Two coil springs let a patient's pelvis rise and fall in a walking trainer. Each needs a guide inside it that keeps it straight and also ends the downward travel.

Heights are below the bridge that rests on the springs:

- A steel rod, 12 mm thick, hangs from the bridge on the spring's axis. The guide is glued to it, with its top against the bridge.
- The spring has 4.5 mm wire and is 35 mm across outside. It stands from 0 to -192 with the carriage empty, and from free it is 226 long.
- Below it, a plain bush on the rod has a flange 20 mm across, whose top is at -191.
- The bridge must stop after sinking 70 mm.
- If a patient drops into the harness, about 500 N remain for each guide at the stop.

The guide should run quietly against the spring. 120 a year.

A spring 226 mm long and about 30 across its coils would bow sideways under load. I fill the space between rod and wire with a nylon sleeve, which rubs quietly on steel without grease. At this number it is sintered from PA12 powder and needs no tool.

The spring is 26 mm across inside. A 24 mm sleeve leaves 1 mm all round, close enough to guide and free enough not to bind. The bore is 12.3 mm for the 12 mm rod, which leaves 0.15 mm all round for the glue that holds the sleeve up.

The length sets the stop. The flange lies at 191 mm and the travel is 70, so the sleeve is 121 mm long and its lower end lands on the flange.

A 2 mm chamfer brings that end down to 20 mm, the size of the flange, and leads the sleeve past the coils. The landing face is then about 195 mm2, so 500 N press with 2.6 MPa.

The part in OpenSCAD (millimetres):

```openscad
// Spring guide. Keeps the spring straight; its lower end is the float's stop.

$fn = 96;

FLOAT_TRAVEL = [-70, 20];  // from where the springs hold the empty carriage; 100 kg take it down 66
FLOAT_ROD_D = 12;
FLOAT_GUIDE_D = 24;
FLANGE_T = 1;
FLOAT_SPRING_FITTED_LENGTH = 192;
FLOAT_SHOULDER = FLANGE_T - FLOAT_TRAVEL[0] - FLOAT_SPRING_FITTED_LENGTH;
CHAMFER = 2;
eps = 0.01;

module disc(d, z0, z1) {
    translate([0, 0, z0])
        cylinder(d = d, h = z1 - z0);
}

module guide() {
    difference() {
        union() {
            translate([0, 0, FLOAT_SHOULDER])
                cylinder(h = CHAMFER, r1 = FLOAT_GUIDE_D / 2 - CHAMFER, r2 = FLOAT_GUIDE_D / 2);
            disc(FLOAT_GUIDE_D, FLOAT_SHOULDER + CHAMFER, 0);
        }
        disc(FLOAT_ROD_D + 0.3, FLOAT_SHOULDER - eps, eps);
    }
}

guide();
```
